This is the last gear of a toy excavator's track drive: it turns a steel half axle, and 400,000 are needed a year. Measured inwards from the gear's outer face, the axle offers a knurled seat 3.5 mm in diameter and 6.3 mm long, which ends at a 4.5 mm shoulder; the axle outside that face is thinner, and another gear wheel turns 0.8 mm beyond it. The driving pinion has 10 teeth of module 0.5, 20° and profile shift +0.3, lies 10.5 mm from the axle, covers the first 3.3 mm inwards and must be slowed 3.2 times, while the axle takes 0.06 N m continuously and 0.2 N m at a stall, in grease with some fine sand.

The ratio asks for 32 teeth. A profile shift of -0.3 balances the pinion's +0.3, so the pair runs at the given 10.5 mm.

Greased acetal runs quietly on an acetal or steel pinion and moulds with finished teeth. The toothed part is 3.2 mm wide, all of it within the pinion's length. At 0.06 N m the tooth carries 0.06 / 0.008 = 7.5 N, about 16 MPa at its root. A stall brings about 52 MPa, which is acceptable only briefly.

Torque leaves through the bore, so a 7 mm hub carries on to the shoulder and uses the whole 6.3 mm seat. The bore is 3.43 mm, 0.07 mm under the seat, for a press fit. A ring-shaped recess 1.5 mm deep in the outer face leaves a 1.7 mm web, between the rim and the hub in thickness, so the gear shrinks more evenly and stays round.

The model, in CadQuery:

```python
"""Axle gear."""

import math
import cadquery as cq

DRAFT = 1
MODULE, PRESSURE_ANGLE, BACKLASH, SHIFT = 0.5, 20, 0.1, 0.3
WHEEL_TEETH = 32
AXLE_SEAT = 3.5
OUTPUT_WIDTH = 3.2
OUTPUT_LENGTH = 6.3


def polar(r, angle):
    return r * math.cos(math.radians(angle)), r * math.sin(math.radians(angle))


def gear(teeth, shift):
    """Involute teeth, one of them on +X."""
    angle, pitch = math.radians(PRESSURE_ANGLE), MODULE * teeth / 2
    base, root, tip = pitch * math.cos(angle), pitch + MODULE * (shift - 1.25), pitch + MODULE * (shift + 1)
    thickness = MODULE * (math.pi / 2 + 2 * shift * math.tan(angle)) - BACKLASH / 2

    def half(r):
        roll = math.acos(min(base / r, 1))
        return math.degrees(thickness / (2 * pitch) + math.tan(angle) - angle - math.tan(roll) + roll)

    flank = (base + tip) / 2
    outline = cq.Workplane("XY").moveTo(*polar(base, -half(base)))
    for middle in (360 * k / teeth for k in range(teeth)):
        outline = (
            outline
            .threePointArc(polar(flank, middle - half(flank)), polar(tip, middle - half(tip)))
            .lineTo(*polar(tip, middle + half(tip)))
            .threePointArc(polar(flank, middle + half(flank)), polar(base, middle + half(base)))
            .threePointArc(polar(root, middle + 180 / teeth), polar(base, middle + 360 / teeth - half(base)))
        )
    return outline.close()


hub_end = 7 / 2 - (OUTPUT_LENGTH - OUTPUT_WIDTH) * math.tan(math.radians(DRAFT))
hub = (
    cq.Workplane("XZ")
    .polyline([(0, -OUTPUT_WIDTH), (7 / 2, -OUTPUT_WIDTH), (hub_end, -OUTPUT_LENGTH), (0, -OUTPUT_LENGTH)])
    .close()
    .revolve(360, (0, 0, 0), (0, 1, 0))
)
recess = cq.Workplane("XY").circle(12.2 / 2).circle(7 / 2).extrude(-1.5)
bore = cq.Workplane("XY").circle((AXLE_SEAT - 0.07) / 2).extrude(-OUTPUT_LENGTH)

wheel = gear(WHEEL_TEETH, -SHIFT).extrude(-OUTPUT_WIDTH).union(hub).cut(recess).cut(bore)

result = wheel
```
